Housing for a flat video antenna that the user swings up by hand. Datum: the hinge axis, in mm.

- Hinge: two lugs with inner faces 10.5 apart, an M3 screw through them, and a roof 5.7 below the axis.
- Friction comes from two O-rings, 3.5 inside and 1.5 thick, one against each lug. They need about 20% squeeze.
- Swing: 155°.
- Antenna: a stack 2.6 thick. Its largest plate is 45 square, with 3.2 holes through the middle of all layers.
- A coax cable, 1.1 thick, arrives 13.5 to one side of the middle.
- A flat lid, 1 thick, closes the back.
- The housing must let 2.45 GHz through, and hold its own weight at any angle.
- 2,000 a year.

Metal would screen the antenna, so the paddle is moulded ABS with a face only 1.3 mm thick. It is 53 mm wide and 5 mm thick, and ends 56 mm from the hinge.

The pocket is 2.7 mm deep under the lid, for a stack of 2.6 mm. A 2.8 mm post in its middle passes through the layers and centres them. The lid rests on a step round the pocket, and a notch in the edge lets the coax in.

The knuckle is 10 mm wide, so 0.25 mm is left at each lug. Each end has a seat 0.95 mm deep for its O-ring. Seat and gap make 1.2 mm for a 1.5 mm ring, which gives the 20% squeeze and keeps the ring captive. The filled paddle weighs about 18 g and needs 18 g × 30 mm = 5 N mm to stay up. I expect the rings to give several times that, to be tested.

The model, in CadQuery:

```python
"""Paddle. Origin on the hinge, the face in Z = 0."""

from math import radians, tan
import cadquery as cq

DRAFT = 1.5
LEAN = tan(radians(DRAFT))
KNUCKLE_R = 4.1
KNUCKLE_W = 10
HINGE_BORE = 3.2
HINGE_RING_R, HINGE_CORD, RING_SEAT = 2.5, 1.5, 0.95  # friction O-rings 3.5 x 1.5, captive in the knuckle and squeezed 20%: 45 N mm
PADDLE_W = 53
PADDLE_FROM = 4.4
PADDLE_TO = 56
PADDLE_T = 5
PADDLE_R = 6
PADDLE_MID = (PADDLE_FROM + PADDLE_TO) / 2
PADDLE_WALL = 1.3
LID_T = 1
COAX_X = 13.5


def drafted(plan, z0, z1, inset=0.0, widest=None):
    """A (width, length, corner radius) plan as a prism that narrows away from the height at which it is widest."""
    width, length, radius = plan
    widest = z0 if widest is None else widest
    sections = []
    for z in (z0, z1):
        by = inset + LEAN * abs(z - widest)
        section = cq.Sketch().rect(width - 2 * by, length - 2 * by)
        if radius:
            section = section.vertices().fillet(radius - by).reset()
        sections.append(section.moved(cq.Location((0, 0, z))))
    return cq.Workplane("XY").placeSketch(*sections).loft(ruled=True)


def turned(profile):
    """A solid of revolution about Z from (r, z)."""
    return cq.Workplane("XZ").polyline(profile).close().revolve(360, (0, 0, 0), (0, 1, 0))


def post(x, y, z0, z1, d, lean=LEAN / 2):
    """A drafted round post, d across at its free end z1."""
    root = d / 2 + lean * abs(z1 - z0)
    return turned([(0, z0), (root, z0), (d / 2, z1), (0, z1)]).translate((x, y, 0))


PADDLE_PLAN = (PADDLE_W, PADDLE_TO - PADDLE_FROM, PADDLE_R)
PADDLE_AT = (0, PADDLE_MID, 0)
LID_Z = LID_T - PADDLE_T

coax_notch = drafted((2.4, 5, 0), -PADDLE_T, -PADDLE_WALL).translate((COAX_X, PADDLE_FROM + 1.5, 0))

hinge_bore = cq.Workplane("YZ").circle(HINGE_BORE / 2).extrude(KNUCKLE_W, both=True)

# Pockets in the knuckle's ends.
ring_seat = (
    cq.Workplane("YZ")
    .workplane(offset=KNUCKLE_W / 2 - RING_SEAT)
    .circle(HINGE_RING_R + HINGE_CORD / 2)
    .extrude(RING_SEAT)
)

knuckle = (
    cq.Workplane("YZ")
    .circle(KNUCKLE_R)
    .extrude(KNUCKLE_W / 2, both=True)
)
arm = cq.Workplane("XY", origin=(0, 0, -3)).box(KNUCKLE_W, PADDLE_FROM + 1, 3, centered=(True, False, False))

button = turned([(0, 0), (2.8, 0), (2.5, 1.6), (0, 1.6)]).faces(">Z").edges().fillet(1.2)

paddle = (
    drafted(PADDLE_PLAN, -PADDLE_T, 0, widest=0)
    .translate(PADDLE_AT)
    .union(knuckle)
    .union(arm)
    .cut(hinge_bore)
    .cut(ring_seat)
    .cut(ring_seat.mirror("YZ"))
    # room for the patch and the lid
    .cut(drafted(PADDLE_PLAN, -PADDLE_T, LID_Z, 1.3).translate(PADDLE_AT))
    .cut(drafted(PADDLE_PLAN, LID_Z, -PADDLE_WALL, 2.3).translate(PADDLE_AT))
    .cut(coax_notch)
    .union(post(0, PADDLE_MID, -PADDLE_WALL, LID_Z, 2.8))
    .union(button.translate(PADDLE_AT))
)

result = paddle
```
